- Job: lock a prosthetic hand's output shaft against torque from the fingers, either way, and release when the motor drives.
- Drum: hardened bore of 18.6 mm, fixed. The spring grips it from inside.
- The spring rests on a flange at z = 0. A hub 15.6 mm across fills the middle. Overhead there is 5.5 mm, but only 4.6 mm over the dog.
- Dog on the output shaft: reaches from 5.7 to 8 mm off the axis, 3.2 mm wide at 7 mm; faces at ±16° to its centreline. It must push the spring open.
- Slot in the motor-driven hub, round the dog: 8.3 mm wide at 7 mm off the axis, faces at ±28°, wall from 6.8 to 7.8 mm. It must wind the spring in.
- Hold 240 N mm at a friction of only 0.05, in grease. Drag when released: at most 20 N mm.
- 500 a year.

A wrap spring multiplies a small preload by friction along its length. Flat wire on edge, 0.8 mm radially by 0.4 mm axially, packs the most turns into the height: 11 turns at 0.41 mm pitch.

Wound 19.3 mm across when free, it presses into the 18.6 mm drum with a bending moment of 206,000 × 0.0171 × 0.00425 = 15 N mm, which is also its drag. Over 68 radians at a friction of 0.05 that grows by e^3.4 = 30, so it holds about 430 N mm. If it is coiled 0.2 mm small, it still holds 310.

Both ends bend inward at ±22°, midway between dog and slot, which leaves each 6° of free travel either way. They end 6.2 mm off the axis, so they cross the slot's wall and reach the dog. Between them the coil has one layer fewer, and fits under 4.6 mm.

The coil's diameter scatters, and that shifts the ends. So the second end is bent only once the coil lies in a gauge ring of 18.6 mm.

The model, in CadQuery:

```python
"""Lock spring. Close-wound flat wire as it lies in the drum, with both ends bent in toward the axis.

Here z = 0 is the middle of the lowest wire's thickness, 0.2 mm above the flange.
"""

import math
import cadquery as cq


def polar(r, angle, about=(0, 0)):
    return about[0] + r * math.cos(math.radians(angle)), about[1] + r * math.sin(math.radians(angle))


LOCK_BORE = 18.6
SPRING_W = 0.8
SPRING_T = 0.4
SPRING_PITCH = 0.41
SPRING_TURNS = 11
TANG_BEND = 1.2
TANG_END = 6.2
TANG_ANGLE = 22


def radial(angle, r, z):
    """A plane on a round face, looking outward."""
    return cq.Plane(origin=(*polar(r, angle), z), xDir=(0, 0, 1), normal=(*polar(1, angle), 0))


SPRING_R = (LOCK_BORE - SPRING_W) / 2
TANG_SWEEP = math.degrees(math.asin(TANG_BEND / (SPRING_R - TANG_BEND)))  # from a tang to where its bend joins the coil
TANG_ROOT, SPRING_ARC = polar(SPRING_R - TANG_BEND, TANG_SWEEP)[0], 360 * SPRING_TURNS - 2 * (TANG_ANGLE + TANG_SWEEP)
SPRING_H = SPRING_PITCH * SPRING_ARC / 360

spring = (
    cq.Workplane("XZ")
    .center(SPRING_R, 0)
    .rect(SPRING_W, SPRING_T)
    .sweep(cq.Wire.makeHelix(SPRING_PITCH, SPRING_H, SPRING_R), isFrenet=True)
    .rotate((0, 0, 0), (0, 0, 1), TANG_ANGLE + TANG_SWEEP)
)
for side, z in ((1, 0), (-1, SPRING_H)):
    path = (
        cq.Workplane("XY", origin=(0, 0, z))
        .moveTo(*polar(TANG_END, side * TANG_ANGLE))
        .lineTo(*polar(TANG_ROOT, side * TANG_ANGLE))
        .tangentArcPoint(polar(SPRING_R, side * (TANG_ANGLE + TANG_SWEEP)), relative=False)
        .wire()
    )
    tang = cq.Workplane(radial(side * TANG_ANGLE, TANG_END, z)).rect(SPRING_T, SPRING_W).sweep(path)
    spring = spring.union(tang)

result = spring
```
